A plunger doser measures out thick sealant at 320 bar. The plunger comes down from above into this part, which stands on a valve block.

Datum: the plunger's axis, at the block's top face.

- Valve block: an 80 mm socket, 16 mm deep, with a flat face round it.
- Plunger: 63 mm in diameter, 300 mm stroke. Its end stands 300 mm above the datum when raised, and goes 15 mm below it at the end of its overrun.
- The plunger must not touch metal.
- Bought packing: 63 x 80 x 40 mm, pressed from above by a gland plate.
- Bought guide ring: 63 x 68 x 25 mm, below the packing.
- Four M16 studs on a 136 mm circle pull the gland plate toward the block, and hold this part down.
- Abrasive, filled sealant.
- 100 a year.

Sealing on the plunger, not in the bore, means that the long bore needs no fine finish. It is 65 mm, 1 mm clear all round, and only the seats at the ends are held to close fits.

The barrel stands 390 mm above the block: 300 mm of stroke, 25 mm spare, 25 mm of guide ring and 40 mm of packing. The raised plunger therefore stays in its guide. Below, a 15 mm spigot centres the barrel in the block, with a groove for an O-ring and its back-up ring.

It is turned from thick-walled 42CrMo4 tube, 105 mm outside, which passes between the studs with 7.5 mm to spare. Hoop stress at the packing is 32 x (105² + 80²) / (105² - 80²) = 121 MPa. The spigot is thinner. At its groove, 77 mm across, the same sum gives about 190 MPa, ignoring the block's support. That is why alloy steel is chosen. Nickel plating keeps rust away.

The part in build123d (millimetres):

```python
"""Base barrel, upright on the plunger's axis. z = 0 is the valve block's underside; the datum, the block's top face, is at z = 90."""

from collections import namedtuple
from build123d import *

Servo = namedtuple("Servo", "flange length pilot circle screw shaft reach")
Planet = namedtuple("Planet", "servo body length pilot shaft reach wing screw")
BallScrew = namedtuple("BallScrew", "d lead thread nut nut_length flange flange_t circle screw journal end end_length kilonewtons")
Support = namedtuple("Support", "side flange body length pilot holes screw grip screw_length nut_length bearings")
Doser = namedtuple("Doser", "x plunger bore barrel packing block rod rods stud studs anchor port ram ram_bore bush plate screw support gearbox")
SERVO_400 = Servo(60, 110, 50, 70, 5, 14, 30)
SERVO_3000 = Servo(130, 230, 110, 145, 8, 22, 55)
RING_ROOM, RING_DEPTH, BACK_UP = 2.8, 1.5, 1.4  # an O-ring's length of its groove, and the groove's depth; the PTFE ring on its dry side, which keeps it out of the gap
BASE_PORT, SMALL_PORT = 22, 14  # M22 x 1.5, M14 x 1.5
DOSERS = {"Base": Doser(-1860, 63, 65, 105, 80, 240, 35, 90, 16, 68, 10, BASE_PORT, 130, 92, 44, 40, BallScrew(50, 16, 565, 95, 223, 129, 28, 112, 8, 40, 35, 80, 306),
                        Support(150, 25, 115, 110, 70, 60, 12, 20, 35, 25, "four high-load thrust bearings 40 x 90, 244 kN"), Planet(SERVO_3000, 142, 170, 95, 35, 0, 92, 10)),
          "Hardener": Doser(-1470, 20, 21, 48, 32, 130, 20, 48, 8, 41, 8, SMALL_PORT, 64, 36, 26, 15, BallScrew(25, 10, 510, 40, 85, 62, 10, 51, 6, 20, 17, 35, 29),
                            Support(68, 15, 55, 45, 40, 26, 6, 8, 20, 11, "paired thrust bearings 20 x 47, 22 kN"), Planet(SERVO_400, 60, 90, 40, 17, 0, 38, 5))}
DOSER_BLOCK = 90
BARREL_SPIGOT = 15
BARREL_TOP = 480
PACKING = 40
BARREL_RING = DOSER_BLOCK - BARREL_SPIGOT / 2
GUIDE_RING = (5, 25)  # ISO 10766, under the packing: how much larger than the plunger, and length
BASE, HARDENER = DOSERS.values()


def outline(plane, points, radius=0):
    """A polygon with round corners; a third number of a point is that corner's own radius."""
    with BuildSketch(plane) as sketch:
        Polygon(*[p[:2] for p in points], align=None)
        for u, v, r in [(*p, radius)[:3] for p in points]:
            if r:
                fillet(sketch.vertices().sort_by_distance((u, v, 0))[0], r)
    return sketch.sketch


def lathed(profile):
    """Half the section of a round piece from (diameter, z) points; a third number chamfers that corner."""
    points, corners = [Vector(p[0] / 2, p[1]) for p in profile], []
    for k, (p, given) in enumerate(zip(points, profile)):
        neighbours = (points[k - 1], points[(k + 1) % len(points)])
        corners += [p + (q - p).normalized() * given[2] for q in neighbours] if len(given) > 2 else [p]
    return outline(Plane.XZ, [(p.X, p.Y) for p in corners])


def ring_groove(d, z, dry):
    """Profile points of a groove for an O-ring of 2 mm cord at z, and for its back-up ring; dry: 1 or -1, the way along z that leads out of the sealant."""
    low, high = sorted((z - dry * RING_ROOM / 2, z + dry * (RING_ROOM / 2 + BACK_UP)))
    return [(d, low), (d - 2 * RING_DEPTH, low), (d - 2 * RING_DEPTH, high), (d, high)]


d = BASE

spigot, foot, floor = d.packing - 0.05, DOSER_BLOCK - BARREL_SPIGOT, BARREL_TOP - PACKING
ring, seat = d.plunger + GUIDE_RING[0], floor - GUIDE_RING[1]
with BuildPart() as barrel:
    revolve(lathed([(d.bore, foot), (spigot, foot, 1), *ring_groove(spigot, BARREL_RING, 1), (spigot, DOSER_BLOCK), (d.barrel, DOSER_BLOCK, 0.5), (d.barrel, BARREL_TOP, 0.5),
                    (d.packing, BARREL_TOP, 1), (d.packing, floor), (ring, floor), (ring, seat), (d.bore, seat)]), Axis.Z)

result = barrel.part
```
